Design the fixed ring in which an orbital motor's rotor rolls.

- Rollers: seven, 21.97 mm in diameter and 11.15 mm long, centred on 41 mm radius. They turn in the ring and must not fall inward.
- Rotor: also 11.15 mm thick; its lobe tips sweep a circle of 37 mm radius. Rotor and rollers need 0.05 mm of end play between the flat plates on either side.
- Plates: 125 mm across, with plain faces, so both joints need their 112 x 2 mm O-ring housed here.
- Bolts: seven, 9.53 mm, on 49 mm radius, each midway between two rollers. They clamp the ring and also centre it, as valve timing depends on its position.
- Oil: 57 L/min passes beside the bolts; up to 155 bar in the chambers.
- Quantity: 10,000 a year.

The hard rollers turn in their pockets under load, and iron suits that as a bearing partner. I cast a ring in GJS-600, bore the pockets and mill the bolt openings in one set-up to hold their positions.

The bore is 75 mm, which clears the rotor's sweep by 0.5 mm. It also leaves each 22 mm pocket wrapped round 232° of its roller, so none can drop inward.

Thickness is 11.2 mm, the rollers' 11.15 plus the end play.

The bolt openings are 9.75 mm wide, so 0.22 mm of clearance centres the ring on its bolts. They stretch 3 mm inward to pass oil. The wall between opening and pocket is still 4.1 mm.

Each face has a groove 3 mm wide and 1.5 mm deep, which squeezes the 2 mm cord by a quarter. It lies 3.5 mm outside the pockets.

CAD program (OpenSCAD, mm):

```openscad
// Stator.

$fn = 192;

STACK_D = 125;
SEAM = 0.5;
STATOR_T = 11.2;
BOLT_R = 49;
SLOT_INNER_R = 46;  // oil passes beside the bolts
GUIDE_W = 9.75;  // fits closely enough to centre the ring on the bolts, on which the valve timing depends
SEAL_R = 57;
GROOVE_W = 3;
GROOVE_DEPTH = 1.5;
ROLLERS = 7;
ROLLER_D = 22;
ROLLER_R = 41;
STATOR_BORE = 75;
eps = 0.01;

// A disc of the stack, with its seven oblong bolt openings.
module stack_plate(thickness, bore, slot) {
    difference() {
        rotate_extrude()
            polygon([
                [0, 0],
                [STACK_D / 2 - SEAM, 0],
                [STACK_D / 2, SEAM],
                [STACK_D / 2, thickness - SEAM],
                [STACK_D / 2 - SEAM, thickness],
                [0, thickness]
            ]);
        translate([0, 0, -eps])
            linear_extrude(thickness + 2 * eps) {
                circle(d = bore);
                for (i = [0 : ROLLERS - 1])
                    rotate(i * 360 / ROLLERS)
                        hull()
                            for (r = [SLOT_INNER_R, BOLT_R])
                                translate([r, 0])
                                    circle(d = slot);
            }
    }
}

module ring(bore, outside, width) {
    linear_extrude(width)
        difference() {
            circle(d = outside);
            circle(d = bore);
        }
}

module groove(radius, width, depth) {
    ring(2 * radius - width, 2 * radius + width, depth);
}

difference() {
    stack_plate(STATOR_T, STATOR_BORE, GUIDE_W);
    for (i = [0 : ROLLERS - 1])
        rotate(180 + i * 360 / ROLLERS)
            translate([ROLLER_R, 0, -eps])
                cylinder(d = ROLLER_D, h = STATOR_T + 2 * eps);
    for (z = [-eps, STATOR_T - GROOVE_DEPTH])
        translate([0, 0, z])
            groove(SEAL_R, GROOVE_W, GROOVE_DEPTH + eps);
}
```
